An air piston opens and shuts a vacuum valve's disc through this stem, which moves 135 mm. Heights are from the top of the disc's boss, valve shut:

- Disc: blind thread M20 × 1.5, full for 26 mm, drilled 29 mm deep.
- Fixed bush, 30 mm bore: 157 to 187 mm.
- Fixed rod seal, a 30 × 3.5 mm O-ring: 350 to 354 mm. It is fitted over the stem's upper end.
- Washer under the piston, 37 × 21 × 3 mm: underside at 369 mm.
- Piston web, 20.5 mm bore: 372 to 386 mm. A second washer and an M20 × 1.5 lock nut lie above, up to 413 mm.

At 6.4 bar the piston pushes down with 12.9 kN and pulls up with 12.4 kN. No air may pass along the stem through the piston. The stem must be held by a spanner while it is tightened into the disc. It works in air at up to 90 °C, for 80,000 cycles. We build 120 valves a year, with one stem each.

Bush and rod seal both run on this stem, so it needs one smooth diameter between two threaded ends. I turn the ends on 304 bar and grind the shank to 29.97 mm, Ra 0.4. Bare 304 has no plating for the bush to wear through.

The lower shoulder seats on the disc's boss, so the push does not go through the thread. At the top, the shank ends in a taper from 30 to 28 mm that leads the rod seal on. The shoulder left for the washer carries 12,870 / 268 = 48 MPa from the air load.

The neck through the piston is 20.47 mm. It holds a 2 mm O-ring in a 17.5 mm groove, squeezed 25% by the piston's bore. This groove is the weakest section: 12,420 / 240 = 52 MPa from the air load.

Spanner flats, 24 mm across, end 15 mm above the boss. With the valve open the bush comes down to 22 mm, so it never runs over them.

CAD program (build123d, mm):

```python
"""Stem."""

from build123d import *

EDGE, BREAK = 0.5, 0.2  # chamfer on handled edges and lead-ins, and on small steps
LEAD_L, LEAD = 3, 1  # lead-in that a seal passes: length, rise
SEAT_RING_Z = 110
SEAT_H = 15
TOP_Z = 456
TOP_T = 20
DISC_H = 38
STEM_D = 30
STEM_PLAY = 0.03
STEM_THREAD = 20
STEM_FOOT_L = 23
STEM_NUT_L = 30
STEM_RELIEF_D, STEM_RELIEF_W, STEM_CHAMFER = 17.7, 3, 1.2
STEM_FLATS, STEM_FLATS_L, STEM_FLATS_Z = 24, 11, 4  # spanner flats at the foot, where no bush or seal passes
BONNET_T = 20
BASE_T = 24
BASE_SPIGOT_H = 11
PISTON_BORE = 20.5
PISTON_WEB = 14
PISTON_GAP = 4
STEM_SEAL = 17.5
STEM_GROOVE_W = 2.65
STEM_GROOVE_Z = 9
WASHER_M20 = (37, 21, 3)
SEAT_Z = SEAT_RING_Z + SEAT_H
STEM_Z = SEAT_Z + DISC_H
BONNET_Z = TOP_Z + TOP_T
BASE_Z = BONNET_Z + BONNET_T
CYL_Z = BASE_Z + BASE_T
PISTON_Z = CYL_Z + BASE_SPIGOT_H + PISTON_GAP
STEM_L = PISTON_Z - WASHER_M20[2] - STEM_Z
STEM_NECK_END = PISTON_Z + PISTON_WEB - 1 - STEM_Z
STEM_END = PISTON_Z + PISTON_WEB + STEM_NUT_L - STEM_Z
CUT = Mode.SUBTRACT


def turned(section, mode=Mode.ADD):
    """Revolves a half section of (diameter, z) about the Z axis."""
    with BuildSketch(Plane.XZ) as half:
        Polygon(*[(d / 2, z) for d, z in section], align=None)
    revolve(half.sketch, Axis.Z, mode=mode)


def ring(outside, bore, z, height, mode=Mode.ADD):
    """A ring, or with no bore a disc, from z upward."""
    turned([(bore, z), (outside, z), (outside, z + height), (bore, z + height)], mode)


def rims(piece, *places):
    """The circular edges at the given (diameter, z)."""
    return [edge for edge in piece.edges().filter_by(GeomType.CIRCLE) for d, z in places
            if abs(edge.radius - d / 2) < 0.01 and (edge.arc_center - Vector(0, 0, z)).length < 0.01]


shank, neck = STEM_D - STEM_PLAY, PISTON_BORE - STEM_PLAY
with BuildPart() as stem:
    turned([(0, 0), (shank, 0), (shank, STEM_L - LEAD_L), (shank - 2 * LEAD, STEM_L), (0, STEM_L)])
    ring(STEM_THREAD, 0, -STEM_FOOT_L, STEM_FOOT_L)  # set in the disc with thread lock, on the air side
    ring(neck, 0, STEM_L, STEM_NECK_END - STEM_L)
    ring(STEM_THREAD, 0, STEM_NECK_END, STEM_END - STEM_NECK_END)
    chamfer(rims(stem, (STEM_THREAD, -STEM_FOOT_L), (STEM_THREAD, STEM_END)), STEM_CHAMFER)
    chamfer(rims(stem, (neck, STEM_NECK_END)), BREAK)
    chamfer(rims(stem, (shank, 0)), EDGE)
    for z in (-STEM_RELIEF_W, STEM_NECK_END):
        ring(STEM_THREAD, STEM_RELIEF_D, z, STEM_RELIEF_W, CUT)
    ring(PISTON_BORE, STEM_SEAL, STEM_L + STEM_GROOVE_Z, STEM_GROOVE_W, CUT)
    with BuildSketch(Plane.XY.offset(STEM_FLATS_Z)):
        Circle(STEM_D)
        Rectangle(STEM_D, STEM_FLATS, mode=CUT)
    extrude(amount=STEM_FLATS_L, mode=CUT)

result = stem.part
```
